Design the outermost piece of an aircraft's right wing. Stations count outward from the aircraft's centre line, and z counts up from the ground on which it stands, nose up.

It begins at station 383, where the wing's section runs from z = 9 to z = 208 and is 14.5 mm thick. The next panel inboard has glue tabs on both skins at z = 125 and 178, each 12 mm wide, 4 mm long and 1 mm below the surface. The tip may reach station 550.

The elevon's 1.2 mm steel hinge pin enters the joint face at z = 101.6, midway between the skins, by 7 mm, and sinks 1° toward the tail as it runs outward. It must slide there, because wing and pin differ by 0.36 mm over 20 K. A 1.2 mm wire foot enters from below at station 384.8, up to z = 40, and takes up to half of 10.8 N at rest.

Lift in a pull-out is 4.5 N, about 47 mm out. 0 to 35 °C; 100 a year.

The lift bends the joint by only 4.5 x 47 = 210 N mm, so low mass matters more than strength. I print the panel in PLA with one 0.5 mm skin, standing on its joint face. Webs at 45° carry the skin without support, and a flat stringer runs inside each skin.

The outline narrows over 120 mm from a 199 mm chord to 11 mm. The last 12 mm is solid, since it thins to 1.8 mm and takes the knocks.

At the joint the skin thickens to 0.9 mm for 3 mm, which stiffens the edge and gives the tabs a glue face. A 0.9 mm rib closes the face behind the hinge.

The pin's bore is 1.5 mm and goes 9 mm deep, so the pin slides with 2 mm to spare. The foot gets a 1.4 mm bore about 33 mm long, in a solid boss beside the joint, for glue.

The part in CadQuery (millimetres):

```python
"""Right tip panel."""

import math
import cadquery as cq

GLUE = 0.1  # bond line
ROOT, MIDDLE_JOINT, TIP_JOINT, TIP = 72, 237, 383, 503
LEADING = [(ROOT, 262), (84, 256), (106, 251), (165, 249), (MIDDLE_JOINT, 244), (320, 231), (TIP_JOINT, 208), (444, 163), (480, 119), (497, 70), (TIP, 34)]  # station, z
TRAILING = [(ROOT, 33), (110, 33), (170, 29), (208, 24), (258, 26), (325, 21), (TIP_JOINT, 9)]
TIP_TRAILING = [(TIP_JOINT, 9), (412, 16), (446, 18), (490, 14), (499, 15), (TIP, 23)]
THICKNESS = [(ROOT, 20, -1), (110, 19, -1), (MIDDLE_JOINT, 18, 1), (TIP_JOINT, 14.5, 4), (460, 10, 3), (495, 5.5, 1), (TIP, 1.8, 0)]  # station, thickness, droop of the nose
TIP_STATIONS = (TIP_JOINT, 398, 413, 428, 442, 455, 467, 477, 485, 491, 496, 499.5, 502, TIP)
CAMBER, REFLEX, STRAIGHT_FROM = 0.011, 0.009, 0.56  # shares of the chord
EDGE = 0.8  # thickness of every trailing edge
SKIN = 0.5
WEB = 0.5
WEB_PITCH = 66
END_RIB = 0.9
COLLAR, COLLAR_L, COLLAR_RAMP = 0.9, 3, 1.5  # at each open end the skin is so thick, which stiffens its edge and widens the glue face
STRINGER_W, STRINGER_DEPTH = 1.6, 1.3  # inside the skins, along their crests, where they are flattest
UPPER_CREST = [(MIDDLE_JOINT, 192), (300, 180), (TIP_JOINT, 153), (420, 136), (460, 109), (492, 72)]
NOSE_CREST = [(302, 219), (TIP_JOINT, 190.5), (420, 170), (450, 146), (470, 123)]  # the underside's second crest, where the nose droops
LEAD_IN = 0.5  # at the mouth of each bore
HINGE_Z, HINGE_SWEEP = 107, 1
ELEVON_END = 310
WIRE_HOLE = 1.4
HINGE_BORE = 1.5
PIN_END = 318
PIN_ROOM, PIN_FLOOR = 2, 1.1  # the pin is glued at its inboard end only and slides in the tip panel, with this room past its end: the wing grows and shrinks with heat more than the steel
WING_SOCKET_X, WING_SOCKET_Y, WING_SOCKET_Z = TIP_JOINT + 1.8, -1.4, 7.5
SOCKET_D, SOCKET_TOP = 4.2, 40  # the feet's sockets
HINGE = cq.Location((ROOT, 0, HINGE_Z), (0, 1, 0), HINGE_SWEEP)


def row_at(rows, x):
    """The row at x, on curves that pass through the given rows and never overshoot them."""
    k = min(max(sum(r[0] <= x for r in rows) - 1, 0), len(rows) - 2)
    step = lambda i: rows[i + 1][0] - rows[i][0]

    def slope(i, c):
        a = min(max(i - 1, 0), len(rows) - 3)
        p, q = ((rows[j + 1][c] - rows[j][c]) / step(j) for j in (a, a + 1))
        if i == a + 1:
            u, v = 2 * step(i) + step(a), step(i) + 2 * step(a)
            return (u + v) * p * q / (u * q + v * p) if p * q > 0 else 0
        near, far, share = (p, q, step(a)) if i == 0 else (q, p, step(a + 1))
        end = near + (near - far) * share / (step(a) + step(a + 1))
        return end if end * near > 0 else 0

    h, t = step(k), (x - rows[k][0]) / step(k)
    out = [(1 + 2 * t) * (1 - t) ** 2 * rows[k][c] + t * (1 - t) ** 2 * h * slope(k, c) + t * t * (3 - 2 * t) * rows[k + 1][c] + t * t * (t - 1) * h * slope(k + 1, c) for c in range(1, len(rows[0]))]
    return out if len(out) > 1 else out[0]


def steps(a, b, count):
    return [a + (b - a) * k / count for k in range(count + 1)]


def curve(points):
    return cq.Edge.makeSpline([cq.Vector(*p) for p in points], parameters=[float(k) for k in range(len(points))])


def line(a, b):
    return cq.Edge.makeLine(cq.Vector(*a), cq.Vector(*b))


def block(x, y, z):
    """A box between two values on each axis."""
    return cq.Solid.makeBox(*(abs(b - a) for a, b in (x, y, z)), cq.Vector(min(x), min(y), min(z)))


def barrel(d, start, end):
    way = cq.Vector(*end) - cq.Vector(*start)
    return cq.Solid.makeCylinder(d / 2, way.Length, cq.Vector(*start), way)


def lead_in(d, mouth, way):
    """The 45 degree chamfer at the mouth of a bore that runs in that way."""
    way = cq.Vector(*way)
    return cq.Solid.makeCone(d / 2 + 2 * LEAD_IN, d / 2 - LEAD_IN / 2, 2.5 * LEAD_IN, cq.Vector(*mouth) - way * LEAD_IN, way)


def wing_row(u):
    """Nose z, tail z, thickness and droop at a station."""
    return row_at(LEADING, u), row_at(TRAILING if u <= TIP_JOINT else TIP_TRAILING, u), *row_at(THICKNESS, u)


def airfoil(row, z):
    """Mean line and half thickness of a section at height z."""
    nose, tail, thick, droop = row
    chord = nose - tail
    f = min(max((nose - z) / chord, 0), 1)
    fore, aft = max(1 - f / STRAIGHT_FROM, 0), max(f - STRAIGHT_FROM, 0) / (1 - STRAIGHT_FROM)
    mean = droop * fore**2 - chord * (CAMBER * 6.75 * (1 - fore) * fore**2 + REFLEX * aft**2)
    return mean, 1.5 * thick * math.sqrt(f) * (1 - f) * (1 - 0.45 * f) + EDGE / 2 * f


def wing_section(u, wall=0):
    """The airfoil at station u, or the room inside a skin of that wall."""
    row = wing_row(u)
    nose, tail, thick = row[:3]
    if not wall:
        spots = [(t, nose - (nose - tail) * t * t) for t in steps(-1, 1, 24)]
        points = [(u, airfoil(row, z)[0] + math.copysign(airfoil(row, z)[1], t), z) for t, z in spots]
        return cq.Wire.assembleEdges([curve(points), line(points[-1], points[0])])
    sweep = (wing_row(u + 0.5)[0] - nose) / 0.5
    first, last = (2.4 * wall + 4 / thick) * math.hypot(1, sweep) / (nose - tail), 1 - wall / (0.8 * thick)
    upper, lower = [], []
    for t in steps(math.sqrt(first), math.sqrt(last), 12):
        z = nose - (nose - tail) * t * t
        mean, half = airfoil(row, z)
        half -= wall * math.hypot(1, (airfoil(row, z - 0.1)[1] - half) / 0.1 * math.hypot(1, sweep * (1 - t)))
        upper.append((u, mean - half, z))
        lower.append((u, mean + half, z))
    return cq.Wire.assembleEdges([curve(upper), line(upper[-1], lower[-1]), curve(lower[::-1]), line(lower[0], upper[0])])


def foil_body(stations, wall=0):
    return cq.Solid.makeLoft([wing_section(u, wall) for u in stations])


def lattice(node, x, z):
    """Webs between the limits x and z. They cross at 45 degrees, so that they print without support."""
    slab = block((-320, 320), (-18, 18), (-WEB / 2, WEB / 2))
    slabs = [slab.moved(cq.Location((node[0], 0, node[1] + k * WEB_PITCH), (0, 1, 0), angle)) for angle in (45, -45) for k in range(-6, 7)]
    return slabs[0].fuse(*slabs[1:]).intersect(block(x, (-18, 18), z)).clean()


def collar(x, way):
    """The thicker skin at a shell's open end, from which the shell goes on that way; a ramp leads back to the skin."""
    inner, end = x + way * COLLAR_L, x + way * (COLLAR_L + COLLAR_RAMP)
    opening = cq.Solid.makeLoft([wing_section(x - 2 * way, COLLAR), wing_section(inner, COLLAR), wing_section(end, SKIN - 0.2)], True)
    return block((x - 2 * way, end), (-20, 20), (-120, 280)).cut(opening)


def wing_stringer(side, rows, start, end):
    """A flat rib inside the upper (-1) or lower (1) skin."""
    def section(u):
        z = row_at(rows, u)
        mean, half = airfoil(wing_row(u), z)
        return cq.Wire.makePolygon([cq.Vector(u, mean + side * (half - deep), z + across * STRINGER_W / 2) for deep, across in ((-1, -1), (-1, 1), (STRINGER_DEPTH, 1), (STRINGER_DEPTH, -1))], close=True)

    return cq.Solid.makeLoft([section(u) for u in steps(start, end, 8)])


def cells(room, ribs):
    """What stays hollow of a room with ribs in it; crumbs are printed solid."""
    return cq.Compound.makeCompound([s for s in room.cut(*ribs).Solids() if s.Volume() > 25])


def make_right_tip_panel():
    webs = lattice((TIP_JOINT, 138), (TIP_JOINT - 3, TIP), (0, 215))
    end_rib = block((TIP_JOINT - 3, TIP_JOINT + END_RIB), (-15, 15), (0, HINGE_Z + 3))
    pin_boss = block((ELEVON_END - 3, PIN_END + PIN_ROOM + PIN_FLOOR), (-15, 15), (-1.8, 1.8)).moved(HINGE)
    socket_boss = block((TIP_JOINT - 3, WING_SOCKET_X + 2), (-15, 15), (0, SOCKET_TOP + 3))
    stringers = [wing_stringer(side, rows, TIP_JOINT - 2, rows[-1][0]) for side, rows in ((-1, UPPER_CREST), (1, NOSE_CREST))]
    room = foil_body((TIP_JOINT - 1, *TIP_STATIONS[1:-4]), SKIN)
    socket = cq.Solid.makeCone(SOCKET_D / 2, 1.2, 36, cq.Vector(WING_SOCKET_X, WING_SOCKET_Y, WING_SOCKET_Z), cq.Vector(0, 0, 1))
    return (
        cq.Workplane(obj=foil_body(TIP_STATIONS))
        .union(socket.intersect(block((TIP_JOINT, TIP), (-15, 15), (0, 60))))
        .cut(cells(room, [webs, end_rib, pin_boss, socket_boss, *stringers, collar(TIP_JOINT, 1)]))
        .cut(barrel(WIRE_HOLE, (WING_SOCKET_X, WING_SOCKET_Y, 0), (WING_SOCKET_X, WING_SOCKET_Y, SOCKET_TOP + GLUE)))
        .cut(barrel(HINGE_BORE, (ELEVON_END - 3, 0, 0), (PIN_END + PIN_ROOM, 0, 0)).moved(HINGE))
        .cut(lead_in(HINGE_BORE, (TIP_JOINT - ROOT, 0, 0), (1, 0, 0)).moved(HINGE))
        .cut(lead_in(WIRE_HOLE, (WING_SOCKET_X, WING_SOCKET_Y, WING_SOCKET_Z), (0, 0, 1)))
    )


result = make_right_tip_panel()
```
